- Floor of a 45 kg outdoor patrol robot; all else stands on it or hangs from it. Datum: midway between the four wheels, x left, y rear, mm.
- Four suspension bulkheads on top at y = ±190 and ±250: M5 screws from below at x = ±27, 4 mm dowels at x = ±42. With the robot on two diagonal wheels, each pair takes 40 N m. Rubber bump stops, 10 across, are glued on at (±84, ±220).
- Battery box below: M5 at (±90, ±65).
- M4 from above: drives (±72, ±19 and ±105), contactor (±27, -48), fuses (0, 0 and 60), converter (±43, -140), diode (±25, 270), tray (±116, ±80), splash walls (±66, ±178), bumper (±40, -273), rear panel (±30, 290).
- Shells: M3 from below at x = ±143, y = -55, 5 and 62.
- Lead seals for 14 mm holes at (-36, 0) and (±14, 95).
- Screws for the decks above the bulkheads pass up through the plate with their keys, so it needs a window between each pair: M5 for lidar pedestal and mast at (±15.5, ±209 and ±231), and the lidar's 1/4 inch screw at (0, -224).
- Steered arms sweep circles of 66 mm radius round (±182, ±220) at plate height.
- 60 a year, in damp air.

Nearly everything here is a hole in one plane, so the part is a flat plate: 6061, 6 mm thick, laser-cut, then drilled and tapped in a jig and anodised.

Six millimetres leaves room for 1.2 diameters of M5 thread, so the 28 M4 and four M5 holes need no nuts. The 40 N m from the wheels, shared by two bulkheads over screws 54 mm apart, pulls about 370 N on a screw, which is little for an M5.

The dowels set where the suspension stands, and a laser edge is too rough for that fit. Their holes are milled in one set-up. Each bulkhead gets a 4.02 mm hole on the left and a 5 mm long slot on the right, so small errors in dowel spacing don't jam it.

The outline is 304 mm wide in the middle, to reach the shell screws. Beside the wheels it narrows to 182 mm, which still carries the bump stops and leaves 25 mm to the sweeping arms.

CAD program (FreeCAD, mm):

```python
"""Main plate."""

import math
import FreeCAD as App
import Part
from FreeCAD import Vector


def grid(x, y):
    return [(i * x, j * y) for j in (-1, 1) for i in (1, -1)]


def pairs(*points):
    return [(i * x, y) for x, y in points for i in (1, -1)]


CLEAR = {2.5: 2.9, 3: 3.4, 4: 4.5, 5: 5.5, 6: 6.6}
DOWEL_D = 4
DOWEL_SLOT = 5  # the second pin of a wide pair only clocks, in a slot this long
PRESS = 0.02  # here the play of a dowel, which is pressed into its bulkhead and slides into the plate
WHEELBASE = 440
FORK_GAP = 50
FORK_T = 10
PLATE_T = 6
PLATE_EDGE = [(55, -285, 6), (55, -258, 8), (91, -240, 8), (91, -165, 20), (152, -90, 10), (152, 90, 10), (91, 165, 20), (91, 305, 6)]
AXLES = (-WHEELBASE / 2, WHEELBASE / 2)
BULKHEAD_SCREW = 27
BULKHEAD_Y = (FORK_GAP + FORK_T) / 2
BULKHEAD_DOWEL = 42
TOWER_SCREWS, TOWER_DOWELS = grid(BULKHEAD_SCREW, BULKHEAD_Y), [(x, y + axle) for axle in AXLES for x, y in grid(BULKHEAD_DOWEL, BULKHEAD_Y)]
TOWER_HOLES, TOWER_SLOTS = TOWER_DOWELS[::2], TOWER_DOWELS[1::2]  # each bulkhead stands in a hole on the left and a slot on the right
PLATE_WINDOWS = [(0, AXLES[0], 44, 42), (0, AXLES[1], 44, 42)]
SHELL_SCREW_X, PANEL_FEET, TAIL_FOOT = 143, (-55, 5), 62
SHELL_SCREWS = pairs(*[(SHELL_SCREW_X, y) for y in (*PANEL_FEET, TAIL_FOOT)])
BUMPER_SCREWS = pairs((40, -273))
REAR_FEET = pairs((30, 290))
BOX_W = 156
BOX_SCREWS = grid(BOX_W / 2 + 12, 65)
SOCKET_LEADS = (-36, 0)
BATTERY_LEADS = pairs((14, 95))
LEAD_HOLE = 14
SERVO_AT = grid(72, 62)
SERVO_HOLES = [(0, -43), (0, 43)]
CONTACTOR_AT = (0, -48)
CONTACTOR_HOLES = pairs((27, 0))
FUSE_AT = (0, 30)
FUSE_HOLES = [(0, -30), (0, 30)]
CONVERTER_AT = (0, -140)
CONVERTER_HOLES = pairs((43, 0))
DIODE_AT = (0, 270)
DIODE_HOLES = pairs((25, 0))
TRAY_POSTS = grid(116, 80)
SPLASH_SCREWS = pairs((66, 178))


def outline(points):
    """A face through corners (x, y) or (x, y, radius)."""
    corners, runs = [Vector(p[0], p[1], 0) for p in points], []
    for k, p in enumerate(points):
        here = corners[k]
        back, ahead = [(corners[j % len(points)] - here).normalize() for j in (k - 1, k + 1)]
        half = back.getAngle(ahead) / 2
        if len(p) > 2 and p[2]:
            cut = p[2] / math.tan(half)
            runs.append([here + back * cut, here + (back + ahead).normalize() * (p[2] * (1 / math.sin(half) - 1)), here + ahead * cut])
        else:
            runs.append([here])
    edges = []
    for run, following in zip(runs, runs[1:] + runs[:1]):
        if len(run) == 3:
            edges.append(Part.Arc(*run).toShape())
        edges.append(Part.makeLine(run[-1], following[0]))
    return Part.Face(Part.Wire(edges))


def both_sides(half):
    """The corners of the left half, followed by their mirror images."""
    return [*half, *[(-p[0], *p[1:]) for p in reversed(half) if p[0]]]


def moved(points, by):
    return [(x + by[0], y + by[1]) for x, y in points]


def drill(points, d, depth):
    return [Part.makeCylinder(d / 2, depth, Vector(x, y, 0)) for x, y in points]


def window(x, y, width, length, radius):
    return [(x + i * width / 2, y + j * length / 2, radius) for i, j in ((1, -1), (1, 1), (-1, 1), (-1, -1))]


def dowel_slots(points):
    """Slots along x, a sliding fit on a dowel across their width."""
    r = (DOWEL_D + PRESS) / 2
    end = DOWEL_SLOT / 2
    c = end - r
    slots = []
    for x, y in points:
        wire = Part.Wire([
            Part.makeLine(Vector(x - c, y - r, 0), Vector(x + c, y - r, 0)),
            Part.Arc(Vector(x + c, y - r, 0), Vector(x + end, y, 0), Vector(x + c, y + r, 0)).toShape(),
            Part.makeLine(Vector(x + c, y + r, 0), Vector(x - c, y + r, 0)),
            Part.Arc(Vector(x - c, y + r, 0), Vector(x - end, y, 0), Vector(x - c, y - r, 0)).toShape(),
        ])
        slots.append(Part.Face(wire))
    return slots


def unit_holes():
    units = [*[(SERVO_HOLES, at) for at in SERVO_AT], (CONTACTOR_HOLES, CONTACTOR_AT), (FUSE_HOLES, FUSE_AT), (CONVERTER_HOLES, CONVERTER_AT), (DIODE_HOLES, DIODE_AT)]
    return [p for unit in units for p in moved(*unit)]


def plate_holes():
    """The main plate's holes: tapped ones by thread, and plain ones by diameter."""
    tapped = {4: unit_holes() + TRAY_POSTS + BUMPER_SCREWS + REAR_FEET + grid(*SPLASH_SCREWS[0]), 5: BOX_SCREWS}
    return tapped, {LEAD_HOLE: [SOCKET_LEADS, *BATTERY_LEADS], CLEAR[3]: SHELL_SCREWS, DOWEL_D + PRESS: TOWER_HOLES, CLEAR[5]: [p for y in AXLES for p in moved(TOWER_SCREWS, (0, y))]}


thickness = Vector(0, 0, PLATE_T)
plate = outline(both_sides(PLATE_EDGE)).extrude(thickness)
cuts = [outline(window(*opening, 8)).extrude(thickness) for opening in PLATE_WINDOWS]
for holes in plate_holes():
    for d, points in holes.items():
        cuts += drill(points, d, PLATE_T)
cuts += [slot.extrude(thickness) for slot in dowel_slots(TOWER_SLOTS)]

result = plate.cut(cuts)
Part.show(result)
```
